When a delivery robot is lifted, its sprung drive wheels drop. A rubber buffer under each swing arm ends that travel, and this part holds the buffer.

Measure from the base plate's underside, 127 mm above the floor, and from the arm's centreline. Two M6 threads in the plate are 22 mm either side of that line. The buffer's centre is 36 mm behind them and its base is 96 mm below the plate. The buffer is a strip 70 mm across the robot and 20 mm long, with two M6 studs, 12 mm long and 56 mm apart, pointing down. The wheel's rim turns 47.5 mm outboard of the centreline.

The drooping arm rests on the buffer with about 55 N; allow 300 N for a sudden drop. Fitters work from below, after the arm is in. Floors are sometimes mopped. We need 400 a year.

A Z in 3 mm DC01, laser-cut and bent twice, then zinc-plated against damp. The upper flange points forward and the lower one back, so both plate screws can be reached straight from below, with nothing under them.

At 84 mm wide it carries the whole 70 mm buffer and stays 5.5 mm clear of the rim. The lower flange's upper face is 96 mm below the plate. After the 3 mm sheet, 9 mm of each stud is left for a locking nut.

The weakest place is the upper flange at its two 6.6 mm holes: 300 N x 36 mm over the remaining 70.8 mm of width gives about 102 MPa. In 2 mm sheet that would be 229 MPa, more than DC01 can be counted on to bear. Both bends have a 3 mm inside radius, equal to the sheet.

The model, in CadQuery:

```python
"""Stop bracket.

The origin is on the arm's centreline, at the web's front face and the lower flange's underside:
19 mm behind the plate screws and 99 mm below the base plate. Forward is -y, up is +z.
"""

import cadquery as cq

SIDES = (1, -1)  # left, right
CLEAR = {3: 3.4, 4: 4.5, 5: 5.5, 6: 6.6, 8: 9}


def pair(x, *ys):
    """Points on both sides of the middle."""
    return [(s * x, y) for s in SIDES for y in ys]


BASE_Z = 127
BUFFER_Y = -58
BUFFER_STUDS = pair(28, 0)
STOP_W, STOP_Y, STOP_Z, STOP_T, STOP_BOLTS = 84, -75, 28, 3, pair(22, -19)


def make_stop_bracket():
    high = BASE_Z - STOP_Z
    part = (
        cq.Workplane("YZ")
        .polyline([
            (-31, high - STOP_T), (0, high - STOP_T), (0, 0), (32, 0),
            (32, STOP_T), (STOP_T, STOP_T), (STOP_T, high), (-31, high),
        ])
        .close()
        .extrude(STOP_W / 2, both=True)
    )
    # bends: inside radius t, outside radius 2 t
    for y, z, r in [
        (0, high - STOP_T, STOP_T),
        (STOP_T, high, 2 * STOP_T),
        (STOP_T, STOP_T, STOP_T),
        (0, 0, 2 * STOP_T),
    ]:
        part = part.edges(cq.selectors.NearestToPointSelector((0, y, z))).fillet(r)

    return (
        part
        .copyWorkplane(cq.Workplane("XY", origin=(0, 0, high)))
        .pushPoints(STOP_BOLTS)
        .hole(CLEAR[6], STOP_T)
        .copyWorkplane(cq.Workplane("XY", origin=(0, 0, STOP_T)))
        .pushPoints(shifted(BUFFER_STUDS, (0, BUFFER_Y - STOP_Y)))
        .hole(CLEAR[6], STOP_T)
    )


def shifted(points, at):
    return [(at[0] + x, at[1] + y) for x, y in points]


result = make_stop_bracket()
```
